Rear half of an eight-channel pipette's head. Datum: neck axis at the lower edge, z up, y rearward, seam y = 0.

- Channels, 9 mm pitch on the seam: stems 6.5 through the floor, 5 above; flanges 7.6 × 8.2, z = 1.9 to 3.95; O-rings 5 × 1.5 on top.
- Guide pin 3 × 36 at x = 9, y = 5.7, from z = 13.6; its sliding hub stops at z = 17 and 47.5. The hub's bar, rear edge y = 4, mustn't swing back.
- Neck: 14 across to z = 93.5, 1 mm wire ring at 80.1; inside, a pushrod 4.4 across with an 8.6 head, its spring standing at 52.5.
- Front half: 2 mm dowels at (−18, 14.6), (19, 50); pilots for 2.2 screws at (±27, 15.6), (±27, 55); posts at x = 9, z = 15.9 and 48.7, which hold the guide pin in its seats; above z = 8 and beyond x = ±8 a lip 0.8 thick, 0.9 under the skin, that reaches y = 1.
- Outside, an ejector's stem, 11 wide, slides at y = 13; guide it near z = 38.

Tips push up with 50 N. Five cycles at 121 °C. 5,000 yearly.

Heat, stiffness and this many seats lead to an injection moulding in PBT-GF30, parted at the seam, with 1.8 mm walls.

Half of every channel's seat lies in this piece. Ribs between the flanges keep them from turning, a shelf above bears on the O-rings, and narrow ridges at two heights, 12 mm apart, grip the stems and hold the channels upright. The shelves' roots are rounded to 0.9 mm.

The guide pin lies in two blocks whose faces at z = 17 and 47.5 also stop the hub. A rail 0.15 mm behind the bar keeps it from swinging back.

The first dowel enters a round hole. The second enters a slot with 0.25 mm of float each way, along the line between them, so shrinkage can't make them fight. Four screws go in from behind through counterbores.

The half neck has a 9 mm bore, which guides the pushrod's head, and a groove for the wire ring. Two outside rails, 11.5 mm apart, guide the ejector's stem.

The part in CadQuery (millimetres):

```python
"""Head back."""

import math
import cadquery as cq

CONE_Z = 27
HEAD_Z = 67
DRAFT = 0.7
SLOPE = math.tan(math.radians(DRAFT))
SCREW_HOLE = 2.4
BOSS = 4.6
SCREW_SEAT = 4.6
PITCH = 9  # SBS pitch of 96-well plates and tip racks
CHANNELS = [(k - 3.5) * PITCH for k in range(8)]
STROKE, BLOW_OUT = 14, 2.5  # with room for calibration
HOLDER_L = 31
RETAINER_D = 6.5
RETAINER_STEM = 5
RETAINER_FLANGE = (10.9, 12.95)
O_RING_ROOM = 1.25
CRUSH = 0.08
HEAD_ROWS = [(37, 0, 31, 1.5), (42, 17, 35.5, 17.5), (43.6, 60, 37, 58.6), (16.3, 60.7, 17.2, 59.2), (11, 52, 11.8, 50.5)]
HEAD_OUTLINE = HEAD_ROWS + [(-a, b, -c, d) for a, b, c, d in reversed(HEAD_ROWS)]
HEAD_Y, HEAD_WALL, SADDLE = 11.5, 1.8, 52  # half depth
NECK_D, NECK_BORE, NECK_TOP, RING_AT = 14, 9, 93.5, 80.1  # the neck guides the pushrod's head over the whole stroke
HEAD_SCREWS = [(x, z) for x in (-27, 27) for z in (15.6, 55)]
HEAD_DOWELS, DOWEL_D, DOWEL_L, DOWEL_BOSS = [(-18, 14.6), (19, 50)], 2, 2.5, 3.6  # tapered, they bring the two halves of each seat in line
DOWEL_FLOAT = 0.25  # each way, in the second dowel's slot
BAR_BACK = 4
BAR_RAIL_X = -31.5
BAR_TOP = 29.5
BAR_T = 2.5
GUIDE_D, GUIDE_L, GUIDE_X, GUIDE_Y, GUIDE_AT = 3, 36, PITCH, 5.7, 13.6
BEARING_L = 14
BEARING_AT = -10
LOW_STOP, HIGH_STOP = BAR_TOP + BEARING_AT - BLOW_OUT, BAR_TOP + BEARING_AT + BEARING_L + STROKE
SPRING_SEAT = 52.5
RAIL_AT, RAIL_TOP, RAMP_AT, RAMP_TOP = 34.5, 40.9, 18, 30.2  # the ramps lie behind the ejector
FORK_Y = 13.05
STEM_W = 11
HANDLE_Y = 15


def turned(*points):
    """A profile of (r, z) points, revolved about Z."""
    return cq.Workplane("XZ").polyline(points).close().revolve(360, (0, 0, 0), (0, 1, 0))


def box(x0, x1, y0, y1, z0, z1):
    return cq.Solid.makeBox(x1 - x0, y1 - y0, z1 - z0, cq.Vector(x0, y0, z0))


def rib(x0, x1, z0, z1, depth=HANDLE_Y):
    """A rib that thickens from the seam toward the front wall."""
    grow = depth * SLOPE
    return cq.Solid.makeLoft([cq.Wire.makePolygon([cq.Vector(x0 - g, y, z0 - g), cq.Vector(x1 + g, y, z0 - g),
                                                   cq.Vector(x1 + g, y, z1 + g), cq.Vector(x0 - g, y, z1 + g)], close=True)
                              for y, g in ((0, 0), (-depth, grow))], True)


def post(x, z, d, y0, y1, draft=DRAFT):
    """A boss or hole along Y, d across at y0, that widens toward y1."""
    length = abs(y1 - y0)
    return cq.Solid.makeCone(d / 2, d / 2 + length * math.tan(math.radians(draft)), length, cq.Vector(x, y0, z), cq.Vector(0, y1 - y0, 0))


def bore(x, y, d, z0, z1):
    return cq.Workplane("XY", origin=(x, y, z0)).circle(d / 2).extrude(z1 - z0)


def shrunk(points, wall):
    """An anticlockwise polygon, moved inward by wall."""
    corners = [cq.Vector(x, y, 0) for x, y in points]
    normals = [cq.Vector(0, 0, 1).cross(b - a).normalized() for a, b in zip(corners, corners[1:] + corners[:1])]
    return [p + (m + n) * (wall / (1 + m.dot(n))) for p, m, n in zip(corners, normals[-1:] + normals, normals)]


def contour(points, y):
    """The closed line at depth y that runs straight through the points."""
    return cq.Wire.makePolygon([cq.Vector(p.x, y, p.y) for p in points], close=True)


def swelling(outline, flat, depth):
    """A body that swells from its outline at the seam to a flat side, depth in front of it."""
    wires = []
    for k in range(7):
        t = k / 6
        inward, deep = (3 * (1 - t) ** 2 * t * a + 3 * (1 - t) * t ** 2 * b + t ** 3 for a, b in ((0.03, 0.3), (0.68, 0.98)))
        wires.append(contour([o + (f - o) * inward for o, f in zip(outline, flat)], -deep * depth))
    return cq.Solid.makeLoft(wires)


def head_body(wall=0):
    return swelling(shrunk([r[:2] for r in HEAD_OUTLINE], wall), shrunk([r[2:] for r in HEAD_OUTLINE], wall), HEAD_Y - wall)


def head_lap(outer, inner, y0, y1):
    """The band of a shell's wall between two depths under its skin, for the lap joint."""
    rows = [r[:2] for r in HEAD_OUTLINE]
    return (
        cq.Workplane("XZ", origin=(0, y0, 0))
        .polyline(shrunk(rows, outer)).close()
        .polyline(shrunk(rows, inner)).close()
        .extrude(y0 - y1)
        .cut(box(-45, 45, -2, 2, -1, 8))
        .cut(box(-8, 8, -2, 2, 0, 70))
    )


def crush_seat(d, z):
    """The room for a stem of d, with a narrow ridge at the height z that grips it."""
    free, tight = d / 2 + 0.2, (d - CRUSH) / 2
    return turned((0, z - 1.5), (free, z - 1.5), (free, z - 0.45), (tight, z - 0.15), (tight, z + 0.15), (free, z + 0.45), (free, z + 1.5), (0, z + 1.5))


def head_bores():
    """Bore of the neck and seats of the retainers, half in each shell."""
    neck = turned((0, 48), (2.5, 48), (2.5, SPRING_SEAT), (NECK_BORE / 2, SPRING_SEAT), (NECK_BORE / 2, NECK_TOP + 1), (0, NECK_TOP + 1))
    seats = [crush_seat(RETAINER_D + 0.08, HEAD_WALL / 2), bore(0, 0, RETAINER_STEM + 0.4, 4, 8), crush_seat(RETAINER_STEM - 0.07, GUIDE_AT - 0.8)]
    return [neck, *(seat.translate((x, 0, 0)) for x in CHANNELS for seat in seats)]


def bar_rail(edge):
    """A rib on the front wall, just clear of the bar's edge: it keeps the bar from turning about its shaft."""
    rail = rib(BAR_RAIL_X - 0.5, BAR_RAIL_X + 0.5, BAR_TOP - BAR_T - BLOW_OUT, BAR_TOP + STROKE, HEAD_Y + edge - 1.5)
    return rail.translate(cq.Vector(0, edge - 0.15, 0))


def head_half():
    """What both head shells share, drawn as the front one."""
    flange = CONE_Z + HOLDER_L + RETAINER_FLANGE[1] - HEAD_Z
    load, r, rail = flange + O_RING_ROOM, NECK_D / 2, STEM_W / 2 + 0.25

    # two shelves with rounded roots cross the room
    room = (
        cq.Workplane(obj=head_body(HEAD_WALL))
        .cut(rib(-45, 45, load, load + 1.6))
        .cut(rib(-45, 45, GUIDE_AT - 1.5, GUIDE_AT - 0.1))
    )
    room = (
        room.edges()
        .filter(lambda e: load - 0.5 <= e.Center().z <= GUIDE_AT + 0.5 and -HEAD_Y <= e.Center().y <= -1)
        .filter(lambda e: e.BoundingBox().zlen < 0.5)
        .fillet(HEAD_WALL / 2)
    )

    ribs = cq.Workplane(obj=post(*HEAD_DOWELS[0], DOWEL_BOSS, 0, -HEAD_Y))
    for x, z in HEAD_SCREWS:
        ribs = ribs.union(post(x, z, BOSS, 0, -HEAD_Y))
    for k in range(-3, 4):  # keep the retainers' flanges from turning
        ribs = ribs.union(rib(k * PITCH - 0.5, k * PITCH + 0.5, 0, flange - 0.3))
    ribs = ribs.intersect(cq.Workplane(obj=head_body(HEAD_WALL / 2)))

    half = (
        turned((0, SADDLE - 1), (r, SADDLE - 1), (r, NECK_TOP - 1.6), (r - 0.6, NECK_TOP), (0, NECK_TOP))  # the cone spreads the wire ring
        .intersect(cq.Workplane(obj=box(-9, 9, -9, 0, 0, 99)))
        .cut(cq.Solid.makeTorus(NECK_D / 2 + 0.1, 0.6, cq.Vector(0, 0, RING_AT), cq.Vector(0, 0, 1)))  # groove of the wire ring DIN 7993 A14
        .cut(box(-0.9, 0.9, -9, 0.9 - r, RING_AT - 1, RING_AT + 3))  # lets a pick under the ring
        .union(head_body())
        .cut(room)
        .union(ribs)
    )

    # rails of the ejector's stem with their lead-in, and ramps that lift it off the wall as it's pushed up
    guide = (
        cq.Workplane("XZ", origin=(0, -HEAD_Y, 0))
        .polyline([(rail, RAIL_TOP), (rail, RAIL_AT + 2.5), (rail + 0.9, RAIL_AT), (rail + 1.6, RAIL_AT), (rail + 1.6, RAIL_TOP)])
        .close()
        .extrude(2, taper=1)
    )
    ramp = (
        cq.Workplane("YZ", origin=(1.6, 0, 0))
        .polyline([(-HEAD_Y, RAMP_AT), (-HEAD_Y, RAMP_TOP), (0.2 - FORK_Y, RAMP_TOP - 0.2), (0.2 - FORK_Y, RAMP_TOP - 2)])
        .close()
        .extrude(1.1)
    )
    for part in (guide, ramp):
        half = half.union(part).union(part.mirror("YZ"))

    for tool in head_bores():
        half = half.cut(tool)
    return half


def dowel_slot(d, y0, y1):
    """A boss or hole at the second dowel, drawn out toward the first, that widens toward y1."""
    first, second = (cq.Vector(x, y0, z) for x, z in HEAD_DOWELS)
    return (
        cq.Workplane(cq.Plane(second, first - second, cq.Vector(0, y1 - y0, 0)))
        .slot2D(d + 2 * DOWEL_FLOAT, d)
        .extrude(abs(y1 - y0), taper=-DRAFT)
    )


r, top = GUIDE_D / 2, GUIDE_AT + GUIDE_L + 0.3
shell = (
    head_half()
    .union(bar_rail(-BAR_BACK))
    .mirror("XZ")
    .union(dowel_slot(DOWEL_BOSS, 0, HEAD_Y - 1))
    .cut(head_lap(0.82, HEAD_WALL + 0.2, -1, 1.15))
    .cut(post(*HEAD_DOWELS[0], DOWEL_D - 0.06, DOWEL_L + 2, 0))
    .cut(dowel_slot(DOWEL_D - 0.18, HEAD_Y - HEAD_WALL, 0))  # cored down to the wall
)
for x, z in HEAD_SCREWS:
    shell = shell.union(post(x, z, BOSS + 2.2, SCREW_SEAT - 1.6, HEAD_Y - 1))
for z0, z1 in ((LOW_STOP - 1.8, LOW_STOP), (HIGH_STOP, HIGH_STOP + 3)):  # seats of the guide shaft, which also stop the bar
    shell = shell.union(box(GUIDE_X - 2.8, GUIDE_X + 2.8, GUIDE_Y - r, HEAD_Y - 1, z0, z1))
shell = shell.cut(bore(GUIDE_X, GUIDE_Y, GUIDE_D, GUIDE_AT + 0.1, top)).cut(box(GUIDE_X - r, GUIDE_X + r, 0, GUIDE_Y, GUIDE_AT + 0.1, top))
for x, z in HEAD_SCREWS:
    shell = shell.cut(post(x, z, BOSS, SCREW_SEAT, 20)).cut(post(x, z, SCREW_HOLE, SCREW_SEAT + 1, -1, 1.5))

result = shell
```
